Between the two main walls of a transport robot's frame, 230 mm apart, a cross plate has to hold the front axle's pivot shaft. Measured from the middle of its lower edge, which stands on the floor plate, the 25 mm shaft passes 49.2 mm up and the top plate lies 278 mm up. The axle hangs on the shaft ahead of the plate, and a second support stands 105 mm behind, so the plate takes up to 4.5 kN at the shaft. A motor controller is mounted on the rear face, centred 121 mm up, with four M4 fixings at 100 x 80 mm. Two scanner leads pass 85 mm to the right, about 155 mm up, and an antenna lead 63 mm to the left, 206 mm up. The robot works in dry halls. One is needed per robot, 200 a year.

The shaft's load settles the thickness. In 5 mm of S235, less a 0.8 mm lead-in, the hole's wall sees 4,500 N / (25 x 4.2 mm) = 43 MPa, which mild steel bears easily.

The plate is laser-cut, 230 x 278 mm, with two 30 mm tabs on each side that enter slots in the walls and hold it square for welding. The 25 mm hole is reamed in one pass with the rear support after welding, since the heat would otherwise put the two out of line. Its lead-in faces forward, where the shaft enters.

Four M4 threads take the controller directly. A 40 mm hole holds a grommet for the scanner leads. The 170 x 58 mm window near the top passes the antenna lead. Powder coating follows with the whole frame; the reamed hole and the M4 threads are plugged for it, since the coat would keep the shaft and the screws out.

The model, in CadQuery:

```python
"""Front bulkhead. x runs to the robot's left from its middle, y up from the ground and z forward from the rear face; the lower edge lies at y = 29."""

import cadquery as cq

CLEARANCE = 25  # from the ground to the floor plate
SLOT_TOP = 229
WALL_T = 5
PLATE_T = 4
BAY = 115  # inner face of the walls
WALL_Y = BAY + WALL_T
FLOOR_TOP = CLEARANCE + PLATE_T
TOP_Z = 307
TAB = 30
TAB_SHORT = 0.5
LEAD = 0.8  # chamfer at the mouth of a seat
CROSS_TABS = (70, 260)
GROMMET_D = 40
FRONT_GROMMET = (-85, 185)
WHEEL_D = 156.4
AXLE_Z = WHEEL_D / 2
PIVOT_D = 25
WHEEL_DRIVE_AT, WHEEL_DRIVE_HOLES = (0, 150), (100, 80)  # in the bay, on the front bulkhead

AXLE_PIVOT = (0, AXLE_Z)


def box(x0, x1, y0, y1):
    return cq.Workplane("XY").box(x1 - x0, y1 - y0, WALL_T, centered=False).translate((x0, y0, 0))


def cross_plate(start, end, tabs):
    """A plate between the walls, with a tab into each; its x runs across the robot."""
    tab_strips = (
        cq.Workplane("XY")
        .pushPoints([(0, at) for at in tabs])
        .rect(2 * (WALL_Y - TAB_SHORT), TAB)
        .extrude(WALL_T)
    )
    return box(-BAY, BAY, start, end).union(tab_strips)


window = box(30 - BAY, BAY - 30, SLOT_TOP, TOP_Z - 20).edges("|Z").fillet(20)

plate = (
    cross_plate(FLOOR_TOP, TOP_Z, CROSS_TABS)
    .cut(window)
    .faces(">Z")
    .workplane(origin=(0, 0, 0))
    .pushPoints([FRONT_GROMMET])
    .hole(GROMMET_D)
    .pushPoints([AXLE_PIVOT])
    .cskHole(PIVOT_D, PIVOT_D + 2 * LEAD, 90)  # H7, reamed in one pass with the rear support
    .center(*WHEEL_DRIVE_AT)
    .rarray(*WHEEL_DRIVE_HOLES, 2, 2)
    .hole(4)
)

result = plate
```
